- This part carries the outer covers on the right side of a wheeled robot. The datum is the wheel axle; angles count from the front, up and over.
- Frame: two 30 mm square steel tubes end at its inner face, 440 mm before and behind the axle and 90 mm above it.
- Cover bolts run through six cross sleeves, 10 mm in outside diameter, at 450 mm radius and 20, 52, 75, 108, 119 and 163 degrees.
- The side covers lie on its outer face. M5 screws enter at 450 mm radius and 84 degrees, and 450 mm before and behind the axle, 75 mm below it.
- A person may lean on its top with 250 N, sideways.
- Outdoors, wet. 200 a year.

Seven fixing points lie on one radius and two straight below its ends, so a single tube rolled to a half circle of 450 mm, with straight legs down to 95 mm below the axle, reaches every one. I choose square tube because panel and sleeves need flat faces: 20 × 20 × 1.5 in S235, welded to the frame.

Leaning is the load that counts. Each half takes 125 N. At the rear sleeve hole its lever along the tube is 450 × sin 73° = 430 mm, so the bending is at most 54 N m. The 10.2 mm hole takes half of both outer and inner face there, which leaves a section modulus of about 335 mm³ and a bending stress of 160 MPa. Twist adds at most 39 MPa of shear, together about 175 MPa, or three quarters of yield.

The sleeve holes go right through and are drilled in a jig after rolling, since rolling would pull them oval. The three panel screws get 7 mm holes for rivet nuts in the outer wall only. It is powder coated with the frame.

The part in CadQuery (millimetres):

```python
"""Right hoop. x points to the rear, y to the right and z up; the origin is on the floor under the middle of the axle, 180 below it."""

from math import cos, radians, sin
import cadquery as cq

AXLE_Z = 180
HOOP_R, HOOP, HOOP_WALL, HOOP_CORNER, HOOP_Y, HOOP_FOOT_Z = 450, 20, 1.5, 2.5, 322, 85
PANEL_SCREW_ANGLE, PANEL_SCREW_Z = 84, 105
LUG_ANGLES = {"Hood": (20, 52), "Crown": (75, 108), "Rear cover": (119, 163)}  # two bolts on each side of the robot for each cover
RIVET_NUT = 7


def on_arch(radius, angle):
    """x and z of a point on an arch."""
    return -radius * cos(radians(angle)), AXLE_Z + radius * sin(radians(angle))


def arched(size, corner, foot_z):
    """A rounded square run over the axle and down both ends to foot_z."""
    profile = cq.Sketch().rect(size, size).vertices().fillet(corner)
    front, rear = (profile.moved(cq.Location((x, 0, 0))) for x in (-HOOP_R, HOOP_R))
    plane = cq.Workplane("XY", origin=(0, HOOP_Y - HOOP / 2, AXLE_Z))
    arch = plane.placeSketch(rear).revolve(180, (0, 0, 0), (0, -1, 0))
    legs = plane.placeSketch(front, rear).extrude(foot_z - AXLE_Z)
    return arch.union(legs)


PANEL_SCREWS = [on_arch(HOOP_R, PANEL_SCREW_ANGLE), (-HOOP_R, PANEL_SCREW_Z), (HOOP_R, PANEL_SCREW_Z)]

LUG_SPOTS = [on_arch(HOOP_R, a) for angles in LUG_ANGLES.values() for a in angles]
SLEEVE_HOLE = 10.2


def make_right_hoop():
    outside = cq.Workplane("XZ", origin=(0, HOOP_Y, 0))
    return (
        arched(HOOP, HOOP_CORNER, HOOP_FOOT_Z)
        .cut(arched(HOOP - 2 * HOOP_WALL, HOOP_CORNER - HOOP_WALL, HOOP_FOOT_Z))
        .cut(outside.pushPoints(PANEL_SCREWS).circle(RIVET_NUT / 2).extrude(5))
        .cut(outside.pushPoints(LUG_SPOTS).circle(SLEEVE_HOLE / 2).extrude(HOOP))
    )


result = make_right_hoop()
```
